Inside a sealed thruster, one plate has to carry the motor, a fixed idler pin and the fore bush of the propeller shaft, so that all three come out together and their gears keep their distances. From the shaft's axis, the 2 x 16 mm pin stands at 11.9 mm and the motor at 23.8 mm, with a 6.1 mm nose and two M2 threads 14 mm apart, square to the line of axes; the bush has a 6.6 mm seat 5 mm long, and the idler's end face runs 2.5 mm ahead of the housing's joint. The housing offers a recess 2 mm deep with ends of 11 mm radius about shaft and motor, an O-ring lies round the plate's rim, the motor stalls at 10 mN·m, the idler's teeth then press with at most 4.4 N, and 40,000 plates are needed a year.

Three gear axes depend on this plate, so it is moulded in glass-filled nylon, which is stiff at the 2 mm that the recess allows. Its ends have a 10.9 mm radius, 0.1 mm inside the recess.

A 6.2 mm hole centres the motor by its nose, and two screws hold it. At stall they carry 10 mN·m / 14 mm = 0.7 N each. Two millimetres are too short for the bush and the pin, so each has a boss. The bush's runs aft to the full 5 mm. The pin's runs 2.1 mm forward, which gives the pin 4.1 mm of grip and leaves the idler 0.4 mm of end play on that side.

The plate parts at its aft face, because the O-ring lies against the foremost 1.1 mm of the rim, where flash could cut it. It is gated on the free end of the bush's boss, because a gate mark on the rim would lie against the O-ring.

CAD program (FreeCAD, mm):

```python
"""Gear plate. The shaft's axis is x = y = 0, z runs aft, and the housing's joint lies at z = CASE_L."""

import math
import FreeCAD as App
import Part
from FreeCAD import Vector

THIN = 2
DRAFT = 1
MODULE = 0.7
PINION_TEETH = 12
WHEEL_TEETH = 22
IDLER_X = MODULE * (PINION_TEETH + WHEEL_TEETH) / 2
MOTOR_X = 2 * IDLER_X
CASE_L = 16
PLATE_R = 10.9
MOTOR_NOSE = 6.1
MOTOR_SCREW_SPAN = 14
MOTOR_SCREW_D = 2
MOTOR_FACE = CASE_L + THIN
BUSH_SEAT = 6.6
BUSH_L = 5
IDLER_PIN_D = 2
FAST_MESH = (9.8, 13.5)
END_PLAY = 0.4


def slope(degrees):
    return math.tan(math.radians(degrees))


def spread(count, pitch):
    return [(k - (count - 1) / 2) * pitch for k in range(count)]


def rod(u, v, start, end, d, draft=0.0):
    """A round post, d across at start, narrowing by the draft."""
    high = abs(end - start)
    base = Vector(u, v, start)
    axis = Vector(0, 0, 1 if end > start else -1)
    if draft:
        return Part.makeCone(d / 2, d / 2 - high * slope(draft), high, base, axis)
    return Part.makeCylinder(d / 2, high, base, axis)


def pod_outline(r, z):
    """An oval about the shaft and the motor."""
    def quarter(x, start):
        return Part.Arc(*[Vector(x + r * math.cos(math.radians(a)), r * math.sin(math.radians(a)), z)
                          for a in (start, start + 45, start + 90)]).toShape()

    return Part.Wire([
        quarter(MOTOR_X, -90),
        quarter(MOTOR_X, 0),
        Part.LineSegment(Vector(MOTOR_X, r, z), Vector(0, r, z)).toShape(),
        quarter(0, 90),
        quarter(0, 180),
        Part.LineSegment(Vector(0, -r, z), Vector(MOTOR_X, -r, z)).toShape(),
    ])


def motor_screws():
    return [(MOTOR_X, y) for y in spread(2, MOTOR_SCREW_SPAN)]


part = Part.Face(pod_outline(PLATE_R, CASE_L)).extrude(Vector(0, 0, THIN))
part = part.fuse(rod(0, 0, MOTOR_FACE, CASE_L + BUSH_L, BUSH_SEAT + 3.6, DRAFT))
part = part.fuse(rod(IDLER_X, 0, CASE_L, FAST_MESH[1] + END_PLAY, 5, DRAFT))

holes = [
    rod(0, 0, CASE_L, CASE_L + BUSH_L, BUSH_SEAT),
    rod(IDLER_X, 0, 10, MOTOR_FACE, IDLER_PIN_D - 0.02),
    rod(MOTOR_X, 0, CASE_L, MOTOR_FACE, MOTOR_NOSE + 0.1),
]
holes += [rod(x, y, CASE_L, MOTOR_FACE, MOTOR_SCREW_D + 0.3) for x, y in motor_screws()]
for hole in holes:
    part = part.cut(hole)

result = part
Part.show(result)
```
